An upright plate, 80 mm wide, at the end of a robot arm needs a level part on its front to hold a screwdriver, a camera and a hose. Distances run forward from the plate's front and sideways from its middle. The driver's 22 mm neck passes 47 mm ahead on the middle line, is clamped between a shoulder and a nut, and pushes with 80 N. The camera's 12 mm tube stands 28 mm ahead and 48 mm to the left, also clamped. Two M3 screws come through the plate 28 mm to either side. Two gussets, 30 mm long and 8 mm thick, stand on top 36 mm to either side, each with an M3 screw from below, 20 mm ahead. A hose clip with an M4 screw must sit 101 mm to the right, on a face 30 mm ahead and looking forward. We make 1,500 a year.

Everything hangs from one level plate, so the driver and the camera that watches its screw keep their distance. It is milled from 8 mm aluminium 6061, tumbled and painted.

The main field is 80 mm wide and 70 mm deep. A wing on the left reaches 64 mm out for the camera. On the right, a narrow ear, 12 mm wide, runs out to 108 mm and carries the hose clip; a full-width shelf would put needless weight at the end of the arm. Rounded inner corners of 8 mm join the ear to the field.

Strength is no issue: even without the gussets, 80 N × 47 mm on 80 × 8 mm gives about 4 MPa. The gussets are there for stiffness.

The holes for driver and camera have 0.2 mm of play, since shoulder and nut clamp them. The M3 threads enter the back edge at mid-thickness, 10.5 mm deep.

CAD program (OpenSCAD, mm):

```openscad
/* Tool shelf. x runs forward from the back of the upright plate, whose front lies at x = 10; y runs to the left from its middle.
The shelf's underside lies at z = -25. */

$fn = 96;
eps = 0.01;

PITCH = [[2, 0.4], [2.5, 0.45], [3, 0.5], [4, 0.7], [5, 0.8], [6, 1], [8, 1.25]];
M3_CLEARANCE = 3.4;
CLIP_THREAD = 6.2;
TOOL_PLATE_THICK = 10;
TOOL_PLATE_WIDTH = 80;
SHELF_Z = -25;
SHELF_THICK = 8;
SHELF_END = 80;
SHELF_WING = 64;
SHELF_WING_END = 60;
EAR_SIDES = [28, 40];
EAR_END = -108;
EAR_EDGE = 7;
GUSSET_Y = 36;
GUSSET_SCREW = 20;
SPINDLE_X = 57;
SPINDLE_D = 22;
WORK_LAMP_AT = [38, 48];
CAMERA_THREAD = 12;

function unit(v) = v / norm(v);

// The points of an arc of radius r that rounds corner p between its neighbours a and b.
function blend(a, p, b, r) =
    let (u = unit(a - p), v = unit(b - p),
         angle = acos(u * v),
         centre = p + unit(u + v) * r / sin(angle / 2),
         from = p + u * r / tan(angle / 2) - centre,
         start = atan2(from[1], from[0]),
         sweep = (180 - angle) * sign(cross(v, u)),
         steps = ceil(abs(sweep) * $fn / 360))
    [for (i = [0 : steps])
        let (t = start + sweep * i / steps)
        centre + r * [cos(t), sin(t)]];

// A closed outline through corners [x, y, radius], each plain (radius 0) or rounded.
module outline(corners) {
    n = len(corners);
    xy = [for (c = corners) [c[0], c[1]]];
    polygon([for (i = [0 : n - 1])
        each corners[i][2] == 0
            ? [xy[i]]
            : blend(xy[(i + n - 1) % n], xy[i], xy[(i + 1) % n], corners[i][2])]);
}

// A hole down from the origin.
module bore(d, depth) {
    translate([0, 0, -depth]) cylinder(d = d, h = depth + eps);
}

// A hole up through the shelf.
module through(at, d) {
    translate([at[0], at[1], SHELF_Z - eps]) cylinder(d = d, h = SHELF_THICK + 2 * eps);
}

// Blind threads, with two pitches of tap drill below them.
module tap(d, depth) {
    pitch = lookup(d, PITCH);
    bore(d, depth);
    bore(d - pitch, depth + 2 * pitch);
}

half = TOOL_PLATE_WIDTH / 2;
back = EAR_SIDES[0];
front = EAR_SIDES[1];

module shelf() {
    difference() {
        translate([0, 0, SHELF_Z])
            linear_extrude(SHELF_THICK)
                outline([
                    [TOOL_PLATE_THICK, -half, 0],
                    [back, -half, 8],
                    [back, EAR_END, 2],
                    [front, EAR_END, 2],
                    [front, -half, 8],
                    [SHELF_END, -half, 8],
                    [SHELF_END, half, 8],
                    [SHELF_WING_END, SHELF_WING, 8],
                    [TOOL_PLATE_THICK, SHELF_WING, 8]
                ]);

        through([SPINDLE_X, 0], SPINDLE_D + 0.2);
        for (y = [-GUSSET_Y, GUSSET_Y])
            through([TOOL_PLATE_THICK + GUSSET_SCREW, y], M3_CLEARANCE);
        through(WORK_LAMP_AT, CAMERA_THREAD + 0.2);

        // Shelf screws, from the upright plate
        for (y = [-GUSSET_Y + 8, GUSSET_Y - 8])
            translate([TOOL_PLATE_THICK, y, SHELF_Z + SHELF_THICK / 2])
                rotate([0, -90, 0]) tap(3, 10.5);

        // Ear screw, from the front
        translate([front, EAR_END + EAR_EDGE, SHELF_Z + SHELF_THICK / 2])
            rotate([0, 90, 0]) tap(4, CLIP_THREAD);
    }
}

shelf();
```
